This pin ties two sprung jaws to the thumb lever of a nail clipper. Heights are from the underside of the lower jaw, lengths from the pin's axis.

The pin goes in from below through a 4.3 mm hole in the lower jaw and a 4.3 x 4.9 mm slot in the upper jaw, whose top is at about 8 mm. It must turn freely in both and pull up on the lower jaw's underside. A sleeve's floor starts 3.4 mm behind the axis.

The lever has a fixed crossbar, 1.7 mm thick, with its axis at 9.65 mm height and 0.85 mm ahead of the pin's axis. The crossbar must turn there through about 170 degrees. It is fitted from the front, with the jaws squeezed so that it can come in up to 1.5 mm low; after that 28 N of spring force holds it up. The lever's window, 4.3 mm wide, swings over the pin's top, its end 5.4 mm from the crossbar's axis.

The crossbar pulls up with 488 N at most. Damp bathrooms. 500,000 a year.

A closed hole would not let the crossbar in, so the pin has an open hook. The notch enters up a 35-degree ramp and then rises into a round 1.9 mm seat. The lip hangs 0.95 mm below the seat's top, to about the crossbar's middle, so the bar must sink that far to escape; the squeezed jaws allow 1.5 mm.

The load is off centre, which bends the section behind the notch. The notch runs 0.1 mm past the axis, and what it leaves of the 4 mm disc sees about 550 MPa, so the pin is hardened 42CrMo4. A 3.5 mm shank would see about 770. Above the hook it does narrow to 3.5 mm, and its top corner stays about 1 mm inside the swing of the window's end.

The 4 mm shank has 0.3 mm of play in the lower hole. The 6 mm head bears under the jaw and clears the sleeve's floor by 0.4 mm.

Cold heading suits this shape, and one straight broach stroke cuts the notch. Nickel plating keeps off rust.

The part in OpenSCAD (millimetres):

```openscad
/* Pin. Z runs up from the head's underside, 1.1 below the lower jaw's underside; the hook opens to the front, -X. */

$fn = 96;

JAW_T = 1.6; // thinner jaws bow too far under the cut
// where the V closes, and its angle
KINK_X = 58;
SPREAD = 5.3;
PIN_X = 6.6;
PIN_D = 3.5;
PIN_L = 14.3;
PIN_RIM = 0.2;
DISH_D = 2.4;
DISH_H = 0.1;
HEAD_D = 6;
HEAD_H = 1.1;
// thicker below the lever, where the hook is cut
SHANK_D = 4;
SHANK_L = 11.4;
STEP_ANGLE = 25;
// the hook's lip reaches down to the crossbar's middle
NOTCH_W = 1.9;
NOTCH_OFFSET = 0.85;
THROAT_L = 1.1;
THROAT_R = 2;
NOTCH_ANGLE = 35;
LEVER_T = 1.8;
EAR_L = 1.5;
NOSE_ANGLE = 29;
BAR_D = 1.7;
FLOOR_T = 1;
FLOOR_PLAY = 0.1;
JAW_Z = FLOOR_T + FLOOR_PLAY;
WELD_Z = JAW_Z + JAW_T;

function jaw_top(x) = WELD_Z + JAW_T / cos(SPREAD) + (KINK_X - x) * tan(SPREAD);

EAR_ANGLE = NOSE_ANGLE + SPREAD;
BAR_X = PIN_X - NOTCH_OFFSET;
BAR_Z = jaw_top(BAR_X) + (EAR_L * sin(EAR_ANGLE) + LEVER_T / 2 * cos(EAR_ANGLE)) / cos(SPREAD);
PIN_Z = JAW_Z - HEAD_H;
SEAT_Z = BAR_Z - PIN_Z - (NOTCH_W - BAR_D) / 2;

module pin_profile() {
    step_z = SHANK_L + (SHANK_D - PIN_D) / 2 / tan(STEP_ANGLE);
    dish_r = pow(DISH_D, 2) / (8 * DISH_H);
    difference() {
        intersection() {
            // runs past the axis, so that only the outer corners are rounded
            offset(r = -PIN_RIM) offset(delta = PIN_RIM)
                offset(r = PIN_RIM) offset(delta = -PIN_RIM)
                    polygon([
                        [-HEAD_D / 2, 0], [HEAD_D / 2, 0], [HEAD_D / 2, HEAD_H], [SHANK_D / 2, HEAD_H],
                        [SHANK_D / 2, SHANK_L], [PIN_D / 2, step_z], [PIN_D / 2, PIN_L], [-HEAD_D / 2, PIN_L]
                    ]);
            square([HEAD_D, PIN_L]);
        }
        translate([0, PIN_L - DISH_H + dish_r]) // dished top
            circle(dish_r, $fn = 720);
    }
}

// The hook's notch: a round seat, a straight throat, and a ramp that leads the crossbar in
module notch() {
    throat_x = NOTCH_W / 2 - NOTCH_OFFSET;
    throat_z = SEAT_Z - THROAT_L;
    turn = 90 - NOTCH_ANGLE; // from the throat to the ramp
    arc_x = throat_x - THROAT_R;
    arc_z = throat_z + THROAT_R * tan(turn / 2);
    steps = 16;
    rotate([90, 0, 0])
        linear_extrude(2 * SHANK_D, center = true) {
            translate([-NOTCH_OFFSET, SEAT_Z])
                circle(d = NOTCH_W);
            polygon(concat(
                [[throat_x, SEAT_Z]],
                [for (i = [0:steps]) let (a = -turn * i / steps)
                    [arc_x + THROAT_R * cos(a), arc_z + THROAT_R * sin(a)]],
                [[throat_x - 2 * SHANK_D, throat_z - 2 * SHANK_D * tan(NOTCH_ANGLE)],
                 [throat_x - 2 * SHANK_D, SEAT_Z]]
            ));
        }
}

difference() {
    rotate_extrude() pin_profile();
    notch();
}
```
